To help a screw compressor stay below 80 dB(A) at one metre, the inside of each closed side panel of its cabinet needs a sound-absorbing layer; three panels per cabinet make 600 layers a year. The panel is a steel pan, 466 mm wide between its side flanges, whose rear edges lie 28.5 mm behind the inner face and close against seals on the posts. Measured from the panel's lower edge, two locating pegs reach up 14 mm close behind the sheet, and two latches have their axes at 1,095 mm, with nuts of 16 mm radius; the rotor that makes the noise has five lobes and turns at 3,000 rpm, and the panel is often lifted off by hand. The cabinet also holds the compressor's oil, at 85 °C, and live wiring.

What counts here is covered area, within the depth that the pan offers. I use open-cell, flame-retardant polyurethane foam sheet 20 mm thick, cut to a rectangle and glued to the steel. "Foam" alone won't do as an order: closed cells absorb little sound, and ordinary foam burns, here beside hot oil and live wiring. So the order names open cells, and UL 94 HF-1 for the burning. Open cells also soak up oil, and then even this foam can burn, so a layer that a leak has wetted must be replaced. The sheet ends 8.5 mm short of the flanges' rear edges, so it can't hold the panel off its seals.

The rectangle is 457 mm wide and 998 mm high. It leaves 4.5 mm at each side, which clears the pan's bends and allows for a loose cut. It starts 25 mm above the lower edge, because foam down to the bottom would sit on the pegs. It stops at 1,023 mm, 72 mm below the latches' axes, so their nuts stay free for a spanner.

Five lobes at 50 turns a second give a basic tone of 250 Hz. A layer of 20 mm absorbs little of that and works mainly on the higher overtones, so the steel must hold back the low note. The noise level is still to be tested.

The part in OpenSCAD (millimetres):

```openscad
// Side lining: open-cell, flame-retardant polyurethane foam, UL 94 HF-1.

$fn = 96;

CAB_L = 1280;
FLOOR_Z = 220;
EAVE_Z = 1365;
POST_W = 125;
MID_POST_W = 80;
PANEL_GAP = 3;
SIDE_BAY = (CAB_L - 2 * POST_W - MID_POST_W) / 2;
SIDE_PANEL_W = SIDE_BAY - 2 * PANEL_GAP;
SIDE_PANEL_H = EAVE_Z - PANEL_GAP - FLOOR_Z;
LATCH_DROP = 47;
LINING_T = 20;

module lining(w, h, bottom = 25) {
    width = w - 12;
    top = h - 2 * LATCH_DROP - 25;
    translate([-width / 2, bottom, -LINING_T])
        cube([width, top - bottom, LINING_T]);
}

lining(SIDE_PANEL_W, SIDE_PANEL_H);
```
